Job: set the preload of a crank's two tapered bearings, about 1 kN, in a robot reducer that allows no play.

The last bearing cup is pressed into a 34.98 mm bore. Its back face runs from 28 to 35 mm across. A bore circlip, 1.5 mm thick, snaps into a fixed groove behind it; its ring reaches in to about 30 mm across. Between cup and circlip there is nominally 1.5 mm, but the bearings' widths vary, so the true gap is known only once the cups are in. In half of the reducers a crank with a 19 mm sleeve turns through the middle. The piece itself stands still, in grease. 12,000 a year.

The gap differs from unit to unit, so thickness is the only size that matters, and it is set last. The ring is parted from C45 tube and ground flat to the stack measured with the cups pressed in. Nominally it comes out at 1.5 mm.

It is 34.9 mm outside, which drops into the 34.98 bore without jamming and still can't shift sideways by more than 0.04 mm. The 29 mm bore stays well clear of the turning sleeve and supports the full width of the circlip's ring.

The face area is about 296 mm², but the circlip's ring narrows toward its open ends and touches only about 160 mm² of it, so 1 kN presses there with about 6 MPa. Soft steel is enough, and it grinds quickly.

The part in OpenSCAD (millimetres):

```openscad
// Crank spacer.

$fn = 96;

eps = 0.01;

crank_spacer = [29, 34.9, 1.5];  // bore, outside, width; ground to the stack with its cups pressed in, for 1 kN of preload

module ring(bore, outside, width) {
    difference() {
        cylinder(d = outside, h = width);
        translate([0, 0, -eps])
            cylinder(d = bore, h = width + 2 * eps);
    }
}

ring(crank_spacer[0], crank_spacer[1], crank_spacer[2]);
```
